A side brush of a floor robot is driven by a flat motor through three gear stages. This part carries the motor and encloses the gears from above. Origin: the brush axis at the motor's mounting face; z runs down.
- Motor: axis at (-5.2, 3.4), centring boss 6 x 1.2 mm, two M2 threads 17 mm apart.
- Two fixed gear pins, 2 x 20 mm, at (-12.6, -7.3) and (-11.7, 5.7). Their far ends stop in the chassis at z 21.
- Gears are 20.7 mm across. Those on the pins start at z 4 and 8, the output gear at z 12.
- Chassis: a 1.4 mm wall, its outside 12.8 mm from the triangle joining the brush axis and the pins, ends at z 15.3. Two posts for 2.2 mm screws end there too, at (4.5, ±15.7).
- Grease must stay in and dust out. Peak output torque 0.04 N m.
- Needed: 120,000 a year.

The chassis already forms the lower half of the housing, so this part is a plain cup whose rim stands on that wall all round. With the same outline and the same 1.4 mm thickness, the joint shuts without a gasket. It is injection moulded in ABS and parted at the rim.

The floor is 2 mm. A 6.15 mm hole centres the motor on its boss, and two 2.3 mm holes take its screws. Bosses round the pins rise to z 3.8 and 7.8, which leaves each gear 0.2 mm at this end without washers. Their holes are blind and leave 1 mm of floor, so grease cannot creep out along the pins.

The walls taper by 0.7 degrees and still clear the first gear by about 0.9 mm. Two ears, 1.6 mm thick, lie flush with the rim, so their screws pull it onto the wall.

The part in build123d (millimetres):

```python
"""Brush gear case."""

import math
from build123d import *

DRAFT = 0.7
RIB = 1.4
SMALL_CLEAR = 2.6
SMALL_BOSS = 4.4
MODULE, PINION_TEETH, GEAR_TEETH = 0.5, 12, 40
CENTRES = MODULE * (PINION_TEETH + GEAR_TEETH) / 2 + 0.05
STAGE_Z = [4, 8, 12, 16]
GEAR_WALL, END_PLAY = 2, 0.2
PIN_D = 2
MOTOR_SCREW = 8.5
MOTOR_BOSS = 6
BRUSH_MOTOR_Z, BRUSH_CASE_Z, BRUSH_CASE_R = 46.3, 31, 12.8
BRUSH_PIN_ANGLES = (154, 266)  # from the spindle to the second gear, and on to the first
BRUSH_MOTOR_ANGLE, BRUSH_SCREW_ANGLE = 55, 100
BRUSH_EARS = [(4.5, 15.7), (4.5, -15.7)]
BRUSH_PIN_Z = 1


def polar(r, angle, about=(0, 0)):
    return about[0] + r * math.cos(math.radians(angle)), about[1] + r * math.sin(math.radians(angle))


BRUSH_PINS = [polar(CENTRES, BRUSH_PIN_ANGLES[1], polar(CENTRES, BRUSH_PIN_ANGLES[0])), polar(CENTRES, BRUSH_PIN_ANGLES[0])]
BRUSH_MOTOR = polar(CENTRES, BRUSH_MOTOR_ANGLE, BRUSH_PINS[0])
BRUSH_MOTOR_SCREWS = [polar(MOTOR_SCREW, BRUSH_SCREW_ANGLE + turn, BRUSH_MOTOR) for turn in (0, 180)]
ORIGIN = [(0, 0)]
CUT = Mode.SUBTRACT


def rectangle(x0, x1, y0, y1, r=0.0, places=ORIGIN):
    with BuildSketch() as shape:
        with Locations(*places), Locations(((x0 + x1) / 2, (y0 + y1) / 2)):
            RectangleRounded(x1 - x0, y1 - y0, r) if r > 0 else Rectangle(x1 - x0, y1 - y0)
    return shape.sketch


def disc(d, places=ORIGIN, bore=0.0):
    with BuildSketch() as shape:
        with Locations(*places):
            Circle(d / 2)
            if bore:
                Circle(bore / 2, mode=CUT)
    return shape.sketch


def polygon(points, r=0.0, grow=0.0):
    turning = sum(a[0] * b[1] - a[1] * b[0] for a, b in zip(points, [*points[1:], points[0]]))
    with BuildSketch() as shape:
        Polygon(*(points if turning > 0 else points[::-1]), align=None)
        if grow:
            offset(amount=grow, kind=Kind.INTERSECTION)
        if r > 0:
            fillet(shape.vertices(), r)
    return shape.sketch


def brush_case_outline(grow=0.0, places=ORIGIN):
    with BuildSketch() as hull:
        add(polygon([(0, 0), *BRUSH_PINS]))
        offset(amount=BRUSH_CASE_R + grow)
    with BuildSketch() as shape:
        with Locations(*places):
            add(hull.sketch)
    return shape.sketch


def prism(sketch, z0, z1, draft=0.0, at=None):
    """The sketch drawn from z0 to z1, narrowing that way by the draft; it has its own size at height `at`, or at z0."""
    solids = [Solid.extrude(Pos(Z=z0) * face, (0, 0, z1 - z0)) for face in sketch.faces()]
    if draft:
        neutral = Plane((0, 0, z0 if at is None else at), z_dir=(0, 0, z1 - z0))
        solids = [s.draft([f for f in s.faces() if f.bounding_box().size.Z > 0.01], neutral, draft) for s in solids]
    return solids


def pad(sketch, z0, z1, draft=0.0, at=None, mode=Mode.ADD, frames=(Location(),)):
    add([frame * solid for solid in prism(sketch, z0, z1, draft, at) for frame in frames], mode=mode)


def pocket(sketch, z0, z1, draft=0.0, at=None, frames=(Location(),)):
    pad(sketch, z0, z1, draft, at, CUT, frames)


def boss(places, d, z0, z1, draft=DRAFT):
    """Round posts that rise from z0 and are d across at their ends, z1."""
    pad(disc(d, places), z0, z1, draft, at=z1)


def hole(places, d, z0, z1, draft=0.0):
    """Holes that are d across at their mouths, z0."""
    pocket(disc(d, places), z0, z1, draft)


def lead_in(places, d, z0, z1):
    """A chamfer from the mouth z0 of holes d across, down to z1."""
    pocket(disc(d, places), z0, z1, 30, at=z1)


def pin_seat(places, z0, z1):
    """Blind holes for gear pins, which are shut in at both ends; the light press only holds them during assembly."""
    hole(places, PIN_D - 0.02, z0, z1)
    lead_in(places, PIN_D - 0.02, z0, z0 + math.copysign(0.3, z1 - z0))


def motor_seat(motor, screws):
    hole([motor], MOTOR_BOSS + 0.15, 0, GEAR_WALL)
    hole(screws, 2.3, 0, GEAR_WALL)


def gear_pin_bosses(pins, floor):
    for pin, stage in zip(pins, STAGE_Z):
        boss([pin], SMALL_BOSS - 0.2, GEAR_WALL, stage - END_PLAY)
        pin_seat([pin], stage - END_PLAY, floor)


BRUSH_CASE_DEEP = BRUSH_MOTOR_Z - BRUSH_CASE_Z
BRUSH_EAR_T = 1.6

with BuildPart() as case:
    pad(brush_case_outline(), BRUSH_CASE_DEEP, 0, DRAFT)
    pad(rectangle(-6, 3, -3, 3, 2.9), BRUSH_CASE_DEEP - BRUSH_EAR_T, BRUSH_CASE_DEEP, frames=[Location(ear, math.copysign(60, ear[1])) for ear in BRUSH_EARS])
    pocket(brush_case_outline(-RIB), BRUSH_CASE_DEEP, GEAR_WALL, DRAFT)
    gear_pin_bosses(BRUSH_PINS, BRUSH_PIN_Z)
    motor_seat(BRUSH_MOTOR, BRUSH_MOTOR_SCREWS)
    hole(BRUSH_EARS, SMALL_CLEAR, BRUSH_CASE_DEEP, BRUSH_CASE_DEEP - BRUSH_EAR_T)

result = case.part
```
